- Two of these carry an upright freezer on its castors, one along each side of the base: 6,000 a year.
- Datum: the castors' centreline, and the cabinet's front face (y 0).
- It lies on 0.6 mm sheet: the floor pan and, from 29.5 mm outboard, the side panel's bottom flange. The castors bolt on from below with M8, and foam covers the front part.
- Front castor: plate 100 mm across, holes 80 across x 60 along, centred at y 45. Rear castor: holes 60 across x 80 along, centred at y 590.
- The lower door hinge's backing plate, 66 mm wide and centred 22 mm outboard, joins it rigidly. Its rear face is at y 6.6.
- Room: side panel 58.9 mm outboard, cabinet back at y 680.
- Load: (126 + 250) kg / 4 = 94 kg a castor on average; shelves are emptied before crossing a sill. Hauling on the open door adds 150 N x 0.681 m = 102 N m about the vertical.
- Behind y 460 it lies bare in the compressor bay.

Castors can't hang on 0.6 mm sheet, so a flat steel bar joins front and rear castor and takes the hinge as well. It is laser-cut S235, 110 x 638.4 x 8 mm.

With 188 kg spread between castors 545 mm apart, bending is 1,844 N x 545 mm / 8 / 1,173 mm³ = 107 MPa, under half the yield stress, even without help from floor and foam. The 8 mm also gives the M8 bolts one diameter of thread. The eight holes are tapped, because no nut could be held under the foam at the front castor.

The width covers the 100 mm castor plate with 5 mm a side, and leaves 3.9 mm to the side panel. The outer edge is also in line with the hinge plate's.

The front end stops at y 6.6, where it butts against that plate and is welded to it. The 102 N m then acts across the bar's 110 mm width, its stiff direction. Zinc plating after welding protects the length that lies bare in the bay.

The model, in build123d:

```python
"""Runner. Heights count from the floor under the wheels; the cabinet's underside is at z 128."""

from build123d import *

X, Y, Z = Vector(1, 0, 0), Vector(0, 1, 0), Vector(0, 0, 1)
SIDES, CUT = (-1, 1), Mode.SUBTRACT
BASE = 128
SKIN = 0.6
CASTOR_Y = 45
REAR_Y = 590
RUNNER_T = 8
RUNNER_HALF = 55
BACKING_T = 6
SWIVEL_HOLES, FIXED_HOLES = ([Vector(u * i, v * j, BASE) for i in SIDES for j in SIDES] for u, v in ((40, 30), (30, 40)))
RUNNER_HOLES = [at + Y * CASTOR_Y for at in SWIVEL_HOLES] + [at + Y * REAR_Y for at in FIXED_HOLES]


def box(xs, ys, zs, mode=Mode.ADD):
    """A block between two values on each axis."""
    with Locations((min(xs), min(ys), min(zs))):
        Box(*(abs(b - a) for a, b in (xs, ys, zs)), align=Align.MIN, mode=mode)


def seat(at, out):
    """The place of a piece whose z axis points along out."""
    return Plane(Vector(at), x_dir=Y if abs(out.X) == 1 else X - out * out.X, z_dir=out).location


def pins(starts, way, d, length, mode=Mode.ADD):
    with Locations(*[seat(at, way) for at in starts]):
        Cylinder(d / 2, length, align=(Align.CENTER, Align.CENTER, Align.MIN), mode=mode)


def holes(places, axis, d, reach=8):
    pins([Vector(at) - axis * reach for at in places], axis, d, 2 * reach, CUT)


with BuildPart() as runner:  # its front part lies in the foam, and its front end carries the hinge's backing plate
    box((-RUNNER_HALF, RUNNER_HALF), (SKIN + BACKING_T, REAR_Y + 55), (BASE + SKIN, BASE + SKIN + RUNNER_T))
    holes(RUNNER_HOLES, Z, 8, 10)  # M8

result = runner.part
```
